Rinse water must not get into the hub of a robot arm, where the screws that drive it sit. A turned cap closes the hub, and your part seals between them.

Everything is concentric. The hub's machined face is 107 mm across, with an 84 mm mouth. The cap is 106 mm across and 4 mm thick; its 83.8 mm spigot enters the mouth and must not trap the seal. Six M4 screws stand on a 95 mm circle.

The arm swings up to two or three times a second. The cap comes off only when an arm is changed. Make it for 360 a year.

Cap and hub are stiff, and six screws stand about 48 mm apart, so a flat solid gasket works. A groove and O-ring would need more width than the 11 mm ring between mouth and edge, which the screws already share.

I cut it by laser from 2 mm NBR sheet. The screws squeeze it to about 1.6 mm, enough to take up turned and painted faces.

The outside is 106 mm, as on the cap. The inside is 84.4 mm: 0.3 mm clear of the spigot all round, which keeps rubber out of the mouth as the cap goes in.

Six 4.2 mm holes fit closely round the screws. They leave 3.2 mm of rubber inward and 3.4 mm outward, so each screw is sealed on both sides.

The model, in CadQuery:

```python
"""Cap gasket."""

import cadquery as cq

GASKET_T = 2
HUB_MOUTH_D = 84
CAP_D = 106

result = (
    cq.Workplane("XY")
    .circle(CAP_D / 2)
    .circle(HUB_MOUTH_D / 2 + 0.2)
    .polarArray(95 / 2, 30, 360, 6)
    .circle(4.2 / 2)
    .extrude(GASKET_T)
)
```
